- Sits inside a drone's wing over a detachable boom, and takes the pull of the boom's rear screw.
- Datum: middle of the boom's connector, on the wing's underside. Aft is positive.
- Screw post: 8 mm in diameter, 76 aft, square to the underside, right through the wing.
- Connector body: 38 mm long, 14 mm wide, 11 mm deep into the wing.
- The spar's rear face is 47 ahead, and swept back 7.5° toward the wing's tip. Wing depth outside is 31 mm there, 29 at the connector and 17 at the post; skins are 0.8 mm. The trailing edge is 142 aft.
- The sleeve of a 12 mm wing tube ends against the inboard face, 50 aft.
- A thin servo lead crosses about 33 ahead.
- Pull at the post: 155 N, with one rotor at twice its hover thrust.
- 400 a year, two per aircraft.

The post has to hand 155 N to the wing without tearing a thin skin. I bond it into a rib thick enough to surround it: 12 mm plywood round an 8.1 mm hole leaves almost 2 mm each side. With about 15 mm of bonded length the glue sees 155 / (π x 8 x 15) = 0.4 MPa.

The laser cuts the outline, which fills the wing from the spar to 42 mm ahead of the trailing edge, so both skins take up the load over most of its 147 mm. Its front end is cut square, and thickened epoxy fills the wedge that this leaves at the swept spar, 1.7 mm wide at the inboard face. The post's hole lies in the plane of the sheet, where the laser can't reach, and is drilled from the edge.

A notch 38.2 mm long and 10.2 mm deep seats the connector, with at least 15 mm of wood left above. The servo lead has a 12 mm hole, midway between notch and spar. Where the tube's sleeve ends the block stays solid, and closes it.

The part in CadQuery (millimetres):

```python
"""Rear boom block.

The finished block lies flat: x runs aft from the aircraft's nose, y up from the wing's chord plane, z through the sheet from its inboard face.
The brief's datum, the middle of the connector on the wing's underside, is at (520, -6.1, 6).
"""

import math
import cadquery as cq

GLUE = 0.08
PLY_BLOCK = 12
HALF_SPAN = 1250
ROOT_X = 92
WING_WALL = 0.8
TRAILING_ROOT, TRAILING_TIP = 650, 695
LEADING = [(0, 672), (7, 650), (20, 624), (42, 594), (75, 567), (125, 538), (195, 510), (300, 481), (500, 443), (730, 415), (950, 392), (1158, 372), (1250, 363)]
UPPER = [(0, 0), (1.25, 1.8), (5, 4.3), (10, 6.2), (20, 8.3), (30, 9.1), (40, 9.1), (55, 8.1), (70, 6)]
LOWER = [(0, 0), (1.25, 1.5), (5, 2.55), (12, 3), (22, 2.95)]
TRAILING_HALF = {1: 0.5, -1: 0.7}  # the edge's thickness above and below the chord plane
BOOM_PLUG_BODY = (14, 38)
SPAR_FROM = (332.6, 458.4)
SPAR_TO = (1093.4, 558)
SPAR_THICK = 8
BOOM_X = 409
BOOM_PLUG_Y, BOOM_SCREWS = 520, (-66, 76)  # the screws stand square to the underside of the wing, ahead of the plug and behind it
POST_D = 8


def between(rows, at):
    """The row at any place, on curves that never overshoot the given rows and round off toward the first."""
    places = [math.sqrt(r[0] - rows[0][0]) for r in rows]
    q = math.sqrt(max(at - rows[0][0], 0))
    k = min(sum(p <= q for p in places), len(rows) - 1) - 1
    step = places[k + 1] - places[k]
    t, out = (q - places[k]) / step, []
    for column in list(zip(*rows))[1:]:
        rates = [(column[i + 1] - column[i]) / (places[i + 1] - places[i]) for i in (max(k - 1, 0), k, min(k + 1, len(rows) - 2))]
        m, n = [2 * a * b / (a + b) if a * b > 0 else 0 for a, b in zip(rates, rates[1:])]
        out.append((1 - t) ** 2 * ((1 + 2 * t) * column[k] + t * step * m) + t * t * ((3 - 2 * t) * column[k + 1] + (t - 1) * step * n))
    return out


def leading(x):
    return between(LEADING, HALF_SPAN - x)[0]


def trailing(x):
    return TRAILING_ROOT + (TRAILING_TIP - TRAILING_ROOT) * (x - ROOT_X) / (HALF_SPAN - ROOT_X)


FLAT_SLOPE = {side: rows[-1][1] / (100 - rows[-1][0]) for side, rows in ((1, UPPER), (-1, LOWER))}


def foil(x, side, inset, to, thick):
    """The upper (1) or lower face of the wing at x, inset under the skin and ending `to` ahead of the trailing edge; it holds over `thick` of span."""
    nose, tail, rows = leading(x + thick), trailing(x), UPPER if side > 0 else LOWER
    chord, slope = tail - nose, FLAT_SLOPE[side]
    places = [math.sqrt(u / 100) for u, _ in rows]
    points = [cq.Vector(nose + chord * u / 100, side * (chord * h / 100 + TRAILING_HALF[side] * u / rows[-1][0])) for u, h in rows]
    ways = [cq.Vector(0, side * chord * rows[1][1] / 100 / places[1] * 0.9), cq.Vector(1, -side * slope) * (2 * chord * places[-1])]
    skin = cq.Edge.makeSpline(points, tangents=ways, parameters=places, scale=False)
    back = inset * math.hypot(1, (leading(x + 0.1) - leading(x - 0.1)) / 0.2)
    tangents = [skin.tangentAt(place, mode="parameter") for place in places]
    points = [cq.Vector(p.x + max(back * side * t.y, back - (p.x - nose) / 2), side * max(side * p.y - inset * t.x, 0.3 * side * p.y))
              for p, t in zip(points, tangents)]
    ways[0] = ways[0] * (points[1].y / (side * chord * rows[1][1] / 100))
    curve = cq.Edge.makeSpline(points, tangents=ways, parameters=places, scale=False)
    end = cq.Vector(tail - to, side * (TRAILING_HALF[side] + slope * to - inset * math.hypot(1, slope)))
    return [curve, cq.Edge.makeLine(points[-1], end)]


def rib_outline(x, inset, to, thick):
    """The wing's section at x, laid flat with y along x."""
    upper, lower = (foil(x, side, inset, to, thick) for side in (1, -1))
    return cq.Wire.assembleEdges([*upper, cq.Edge.makeLine(upper[-1].endPoint(), lower[-1].endPoint()), *lower[::-1]])


IN_WING = WING_WALL + GLUE
BOOM_BLOCK = BOOM_X - PLY_BLOCK / 2
SPAR_WAY = (cq.Vector(SPAR_TO) - cq.Vector(SPAR_FROM)).normalized()
JOINT_ON_RIB = cq.Plane(
    origin=(BOOM_PLUG_Y, -TRAILING_HALF[-1] - FLAT_SLOPE[-1] * (trailing(BOOM_X) - BOOM_PLUG_Y), 0),
    xDir=(1, FLAT_SLOPE[-1], 0),
    normal=(0, 0, 1),
)


def spar_face(x, side):
    """y of the spar's rear (1) or front face at x."""
    return SPAR_FROM[1] + (x - SPAR_FROM[0]) * SPAR_WAY.y / SPAR_WAY.x + side * (SPAR_THICK / 2 / SPAR_WAY.x + GLUE)


start, end = spar_face(BOOM_BLOCK + PLY_BLOCK, 1), trailing(BOOM_X) - 42
room = cq.Workplane(origin=(start, 0, 0)).box(end - start, 80, PLY_BLOCK, centered=(False, True, False))
plug = cq.Workplane(JOINT_ON_RIB).rect(BOOM_PLUG_BODY[1] + 2 * GLUE, 2 * (11 + GLUE)).extrude(PLY_BLOCK)
lead = cq.Workplane().moveTo(487, 8).circle(6).extrude(PLY_BLOCK)  # aileron lead
post = (
    cq.Workplane(cq.Plane(JOINT_ON_RIB.toWorldCoords((BOOM_SCREWS[1], -2, PLY_BLOCK / 2)), JOINT_ON_RIB.xDir, JOINT_ON_RIB.yDir))
    .circle((POST_D + 0.1) / 2)
    .extrude(40)
)

result = (
    cq.Workplane()
    .add(rib_outline(BOOM_BLOCK, IN_WING, 20, PLY_BLOCK))
    .toPending()
    .extrude(PLY_BLOCK)
    .intersect(room)
    .cut(plug)
    .cut(lead)
    .cut(post)
)
```
